Job: join a model-type propeller to a small DC motor. Datum is the motor's front boss face, positive forwards. The shaft is 5 mm, ends at 13.5, and has a flat 2 mm from its axis that starts at 1.5. The propeller's hub is 26 across and 12 thick with an 8 mm bore; its rear face must sit at 18.5 to keep the blades inside their duct. A bought spinner nut, M8 with 11 mm of thread, holds it from the front. The motor turns at 6,000 rpm with 0.12 N m, 0.25 at the start, and the thrust of about 5 N pushes towards the motor. The propeller must run true. Damp air passes over it all the time. 80 a year, and the adapter has to come off again for service.

Running true at 6,000 rpm matters more than strength, so this is a turned piece with its body and reamed bore cut in one set-up. The body is then held in a collet while the shoulder and the stud, which seat and centre the propeller, are turned true to it. Aluminium 6061-T6 keeps it light on the motor's shaft and does not rust.

- The body is 18 mm across and 18 long. It starts 0.5 mm off the boss, so it cannot rub, and its front shoulder seats the hub at 18.5.
- The 5 mm bore is reamed 14.5 deep. The shaft fills 13 of that, so it never bottoms.
- An M4 set screw 6 mm from the rear lands on the flat. At the shaft's surface 0.25 N m is only 100 N, and the 6.5 mm wall gives the thread enough length.
- The 8 mm stud is 22 long: 12 for the hub and 10 for the nut, which stops 1 mm short of its floor.
- The bore's drill point ends before the shoulder, so the stud is solid at its root.

The part in CadQuery (millimetres):

```python
"""Propeller adapter. Z runs forwards from its rear face, which lies 0.5 in front of the motor's boss face."""

import math
import cadquery as cq

FAN_SHAFT = 5
ADAPTER_D = 18
ADAPTER_BODY = 18
ADAPTER_BORE = 14.5
ADAPTER_L = 40
ADAPTER_SET = 6
PROP_BORE = 8


def tan(degrees):
    return math.tan(math.radians(degrees))


def drill_point(d):
    """Depth of a 118 degree drill's cone."""
    return d / 2 / tan(59)


def reamed(d, z):
    """The corners of the floor of a blind hole that is reamed up to z."""
    return [(0, z + 0.6 + drill_point(d - 0.2)), (d / 2 - 0.1, z + 0.6), (d / 2 - 0.1, z), (d / 2, z)]


r, bore, stud = ADAPTER_D / 2, FAN_SHAFT / 2, PROP_BORE / 2
adapter = (
    cq.Workplane("XZ")
    .polyline(
        reamed(FAN_SHAFT, ADAPTER_BORE)
        + [
            (bore, 0.4),
            (bore + 0.4, 0),
            (r - 0.5, 0),
            (r, 0.5),
            (r, ADAPTER_BODY - 0.5),
            (r - 0.5, ADAPTER_BODY),
            (stud, ADAPTER_BODY),
            (stud, ADAPTER_L - 0.8),
            (stud - 0.8, ADAPTER_L),
            (0, ADAPTER_L),
        ]
    )
    .close()
    .revolve(360, (0, 0, 0), (0, 1, 0))
)
set_screw = cq.Workplane("YZ", origin=(0, 0, ADAPTER_SET)).circle(4 / 2).extrude(r)  # tapped M4

result = adapter.cut(set_screw)
```
